Two floor doors of a drone meet in the middle. At each end a sliding pin locks both. Measure along the pin's axis from the line between the doors; the drive is on the minus side.
- Each door has a keeper, 1.5 mm thick, whose near face is 2.5 mm from that line. The eyes are 6.5 mm across and may stand up to 2 mm off when the pin goes home.
- The acetal guide has 6.1 mm bores from -33 to -5.5 and from 5.5 to 23 mm.
- A link 1.5 mm thick drives the pin by a 3 mm cross pin at -42 mm when locked. The link's near face is 1.6 mm beside the axis. Travel is 23 mm toward minus, with 111 N along the axis at its far end, where the link slants 31° to the axis.
- Cargo loads the keepers with up to 50 N together.
- Dust and rain, no grease; 120 a year.

It must slide dry after months outdoors, so it is 303 stainless, turned and then ground to 5.95 mm. That leaves 0.15 mm in the guide for dust. Even if one keeper takes all 50 N, it pulls only 2.25 mm from the guide's edge, about 5 MPa in bending. The link asks more: at the far end its slant adds 67 N sideways, 32 mm outside the guide, which makes about 103 MPa. 303 yields above 190 MPa, so smooth running sets the diameter and not strength.

The tip reaches 16 mm, into the guide's far half, so the pin is held on both sides of the keepers. Drawn back 23 mm it stands at -7, 3 mm clear of the last keeper. A cone 5 mm long runs down to 1.5 mm and finds an eye that is up to 2.5 mm off.

The other end is milled to a tongue 3 mm thick, so the link lies close beside the axis and its offset hardly tilts the pin. Its slant does: drawn back, the pin has 21 mm of full round in the bore and presses on the two ends of that length with 270 N together. Against 111 N it slides as long as friction stays under 0.4; dry steel on clean acetal has 0.2 to 0.35. Dust can take it past 0.4, and then the pin jams. That is still open: before the batch is made, run a pin out and home over its full travel in a dry guide with dust in it. The tongue starts 3 mm outside the guide, which keeps the full round in the bore.

The part in CadQuery (millimetres):

```python
"""Release pin."""

import cadquery as cq

PIN_D = 6
PIN_TIP = 16
PIN_CONE = 5
PIN_POINT = 1.5
PIN_EYE = -42
TONGUE_T = 3
TONGUE_L = 12
LINK_PIN_D = 3


def half_section(corners):
    """The half section of a round piece, from corners (diameter, z)."""
    return cq.Workplane("XZ").polyline([(d / 2, z) for d, z in corners]).close()


LATCH_PIN_END = PIN_EYE - 4
RELEASE_PIN = [(0, PIN_TIP), (PIN_POINT, PIN_TIP), (PIN_D - 0.05, PIN_TIP - PIN_CONE), (PIN_D - 0.05, LATCH_PIN_END), (0, LATCH_PIN_END)]

tongue_sides = (
    cq.Workplane("XY", origin=(0, 0, PIN_EYE))
    .pushPoints([(0, s * (TONGUE_T + PIN_D) / 2) for s in (-1, 1)])
    .box(2 * PIN_D, PIN_D, TONGUE_L)
)
link_hole = (
    cq.Workplane("XZ", origin=(0, 0, PIN_EYE))
    .circle(LINK_PIN_D / 2)
    .extrude(PIN_D, both=True)
)

pin = (
    half_section(RELEASE_PIN)
    .revolve(360, (0, 0, 0), (0, 1, 0))
    .cut(tongue_sides)
    .cut(link_hole)
)

result = pin
```
